Under an operating room's ceiling a welded housing holds a large arc that slides through it. Staff see it from below, and it must be closed and easy to wipe. This part is the front half of its cover. Datum: the arc's centre and the housing's vertical mid-plane, where the rear half meets it.

- Housing: front face 107.5 mm from the mid-plane; 225 mm to each side up to 1,355 mm high, narrowing to 150 mm at 1,400 mm.
- Three M5 posts end 132.5 mm from the mid-plane, at ±185 mm, 1,295 high, and at 0, 1,266 high.
- The arc passes at radii from 1,210 to 1,302 mm, 86.5 mm to each side of the mid-plane. Hoods at its two ends reach 1,313 mm radius, and enter the cover at the ends of the arc's travel. Covers on the arc's inner side are wider than the arc and pass beneath this one: 88 mm from the mid-plane they reach 1,202 mm radius.
- A fixed tray lies above, underside 1,473 mm high, with a 400 mm round opening. The housing turns 45° each way beneath it.
- A duct 63.5 mm wide leaves to the right, 1,410 to 1,461 mm high.
- 120 a year.

At 120 a year a shell this large does not repay an injection mould, so it is vacuum formed from ABS with a 4 mm wall, then trimmed and drilled. Forming needs draft: all walls but the hub's lean 3°, and the front edge has a 13 mm radius that a cloth can follow.

The shape joins two bodies. A flat-fronted part, 136.5 mm deep, covers the housing's cheek. Above it a round hub of 218 mm radius closes the view into the tray's 200 mm radius opening, whichever way the housing turns. The hub's axis lies 6 mm behind the mid-plane, so that its wall still leans 1.6° at the rim; it reaches 212 mm forward, 12 mm past the opening. The hub is trimmed at 1,468 mm, which leaves 5 mm under the fixed tray.

The router also cuts the ways in. The arc's opening reaches 88 mm from the mid-plane, 1.5 mm past the arc, and the duct's notch leaves 3 mm. Three 5.5 mm holes meet the posts.

The part in build123d (millimetres):

```python
"""Saddle cover near: the front half of the housing's cover.
The origin is the arc's centre on the mid-plane; x runs to the right, y up and z to the front."""

import math
from functools import cache
from build123d import *

WALL = 4
DRAFT = 3
SKIRT = 6                                      # a cover is formed this far past its rim
SEAM = 0.09
GROOVE_W, GROOVE_DEPTH, LEAD_D = 2.38, 1, 4
CLEAR = {3: 3.4, 4: 4.5, 5: 5.5, 6: 6.6, 8: 9, 12: 13.5}


def polar(r, angle, x=0, y=0):
    return x + r * math.cos(math.radians(angle)), y + r * math.sin(math.radians(angle))


def oblong(x0, x1, y0, y1, r=0):
    return [(x0, y0, r), (x1, y0, r), (x1, y1, r), (x0, y1, r)]


def bow(radius, start, end, before=(0, 0), after=(0, 0), x=0, y=0):
    """Three corners that give an arc about x, y; before and after: a straight run on, and the radius at its end."""
    turn = math.copysign(90, end - start)
    apex = polar(radius / math.cos(math.radians(end - start) / 2), (start + end) / 2, x, y)
    return [(*polar(before[0], start - turn, *polar(radius, start, x, y)), before[1]), (*apex, radius),
            (*polar(after[0], end + turn, *polar(radius, end, x, y)), after[1])]


def sector(r0, r1, start, end):
    count = math.ceil((end - start) / 7.5)
    angles = [start + (end - start) * k / count for k in range(count + 1)]
    return [polar(r0, a) for a in angles] + [polar(r1, a) for a in angles[::-1]]


SIDE = 107.5                                   # the housing's front face, from the mid-plane
OMEGA_R = 1210
ARC_HALF = 85
SADDLE_POST, SADDLE_SCREWS = 25, [(-185, 1295), (185, 1295), (0, 1266)]
SADDLE_HALF, SADDLE_TOP, HUB_R, HUB_TOP = SIDE + SADDLE_POST + WALL, 1405, 218, 1468
SLOT_W = 10
SLOT_CUTTER = 40


def outline(corners, inset=0):
    """The face inside a polygon of corners (x, y) or (x, y, radius), moved in by inset."""
    points = [Vector(c[0], c[1]) for c in corners]
    hand = math.copysign(1, sum(a.cross(b).Z for a, b in zip(points, points[1:] + points[:1])))
    bends = []
    for k, corner in enumerate(corners):
        into, out = (points[k] - points[k - 1]).normalized(), (points[(k + 1) % len(points)] - points[k]).normalized()
        turn = math.atan2(into.cross(out).Z, into.dot(out))
        inward = Vector(0, 0, hand).cross(into + out).normalized()
        apex, side = points[k] + inward * (inset / math.cos(turn / 2)), math.copysign(1, turn * hand)
        radius = corner[2] - side * inset if len(corner) > 2 and corner[2] else 0
        run, rise = radius * math.tan(abs(turn) / 2), radius * (1 / math.cos(turn / 2) - 1)
        bends.append((apex - into * run, apex + inward * side * rise, apex + out * run))
    edges = []
    for before, bend in zip(bends[-1:] + bends, bends):
        if (bend[0] - before[2]).length > 1e-4:
            edges.append(Edge.make_line(before[2], bend[0]))
        if (bend[2] - bend[0]).length > 1e-4:
            edges.append(Edge.make_three_point_arc(*bend))
    face = Face(Wire(edges))
    return face if face.normal_at().Z > 0 else -face


def band(line, width):
    """The face that a cutter of that width clears along a line of points."""
    ends = [disc(width / 2, *point) for point in line]
    runs = [Pos(*a) * Rot(0, 0, math.degrees(math.atan2(b[1] - a[1], b[0] - a[0]))) * outline(oblong(0, math.dist(a, b), -width / 2, width / 2)) for a, b in zip(line, line[1:])]
    return (ends[0] + ends[1:] + runs).face()


def disc(radius, x=0, y=0):
    return Face(Wire.make_circle(radius, Plane((x, y, 0))))


def prism(corners, z0, z1):
    return Solid.extrude(Pos(0, 0, z0) * (corners if isinstance(corners, Face) else outline(corners)), (0, 0, z1 - z0))


def cut(tool, face=Pos(), points=((0, 0),)):
    with Locations(*[face * Pos(*p) for p in points]):
        add(tool, mode=Mode.SUBTRACT)


def drill(face, points, d, depth):
    """Holes from a face inward."""
    cut(prism(disc(d / 2), -depth, 0), face, points)


def top(z):
    return Pos(0, 0, z)


def drafted(corners, height, inset, low, draft=DRAFT):
    lean = math.radians(draft)
    rims = [Pos(0, 0, z) * outline(corners, inset / math.cos(lean) + z * math.tan(lean)) for z in (-low, height)]
    return Solid.make_loft([rim.outer_wire() for rim in rims], ruled=True)


def brow(solid, draft=DRAFT):
    """The edges where the drafted walls meet the crown."""
    rise = lambda face: face.normal_at().Z - math.sin(math.radians(draft))
    crown = [e for f in solid.faces() if rise(f) > 1e-3 for e in f.edges()]
    return [e for f in solid.faces() if abs(rise(f)) < 1e-3 for e in f.edges() if any(e.is_same(c) for c in crown)]


def creases(solid, other):
    """The solid's sharp edges on the other's surface, above the rim."""
    def sharp(edge):
        normals = [f.normal_at(edge @ 0.5) for f in solid.faces() if any(edge.is_same(e) for e in f.edges())]
        return normals[0].dot(normals[-1]) < 0.99
    return [e for e in solid.edges() if (e @ 0.5).Z > 1 and other.shell().distance_to(e @ 0.5) < 0.01 and sharp(e)]


def pan(corners, height, edge, crown=None, draft=DRAFT):
    """The form with this rim and edge radius, flat on top or under a crown."""
    @cache
    def form(inset, low):
        solid = drafted(corners, height + 2 if crown else height - inset, inset, low, draft)
        solid = (solid & crown(inset)).solid() if crown else solid
        return solid.fillet(edge - inset, brow(solid, draft))
    return form


def bowl(profile, x=0):
    """The form of half a round cover; its axis runs along y, SKIRT behind the rim. Corners (r, y) from the axis back to the axis."""
    corners = [*profile, *[(-c[0], *c[1:]) for c in profile[-2:0:-1]]]

    def form(inset, low):
        half = (outline(corners, inset) & outline(oblong(0, 1000, -2000, 2000))).face()
        return (Pos(x, 0, -SKIRT) * Solid.revolve(half, -180, Axis.Y) & prism(oblong(-2000, 2000, -2000, 2000), -low, 1000)).solid()
    return form


def cover(form, keep=(None,) * 4, windows=(), notches=(), screws=(), face=top(1000), leads=(), slots=(), seams=()):
    """keep: x0, x1, y0, y1 of the trimmed cover; windows are cut through from above; notches (corners, depth) from the rim.
    leads: places of holes in a wall; slots: (x0, x1, y, z) of a disc cutter's run; seams: corners of lines engraved in the crown."""
    keep = [far if k is None else k for k, far in zip(keep, (-2000, 2000, -2000, 2000))]
    return dict(form=form, keep=keep, windows=windows, notches=notches, face=face, holes=[(p, CLEAR[5]) for p in screws], leads=leads, slots=slots, seams=seams)


@cache
def saddle_form(inset, low):
    cheek = pan([*bow(OMEGA_R - 7, 103, 77, (24, 22), (24, 22)), (352, SADDLE_TOP, 24), (-352, SADDLE_TOP, 24)], SADDLE_HALF, 13)
    hub = bowl([(0, 1270), (95, 1280, 10), (HUB_R, 1365, 110), (HUB_R, 1495, 10), (0, 1515)])
    solid = cheek(inset, low).fuse(hub(inset, low)).solid()
    return solid.fillet(6 + inset, creases(solid, cheek(inset, low)))


DUCT_W = 63.5
DUCT_Z = SADDLE_TOP + 5
SADDLE_COVER = cover(saddle_form, keep=(None, None, None, HUB_TOP), screws=SADDLE_SCREWS,
                     notches=[(sector(OMEGA_R - 45, OMEGA_R + 112, 70, 110), ARC_HALF + 3), (oblong(175, 260, DUCT_Z - 3, 1500), DUCT_W / 2 + 3)])
spec = SADDLE_COVER
far = False

outside, room = spec["form"](0, 0), spec["form"](WALL, 1)
with BuildPart() as part:
    add(outside)
    cut(room)
    add(prism(oblong(*spec["keep"]), SEAM, 1000), mode=Mode.INTERSECT)
    for window in spec["windows"]:
        cut(prism(window, -1, 1000))
    for corners, depth in spec["notches"]:
        cut(prism(corners, -1, depth))
    for point, d in spec["holes"]:
        drill(spec["face"], [point], d, 1000)
    for place in spec["leads"]:
        drill(place * top(1), [(0, 0)], LEAD_D, WALL + 2)
    for x0, x1, y, z in spec["slots"]:
        cut(prism(band([(x0, y), (x1, y)], SLOT_CUTTER), z, z + SLOT_W))
    for line in spec["seams"]:
        cut(prism(band(line, GROOVE_W), 0, 1000) - spec["form"](GROOVE_DEPTH, 1))
    if far:
        mirror(about=Plane.XY, mode=Mode.REPLACE)

result = part.part
```
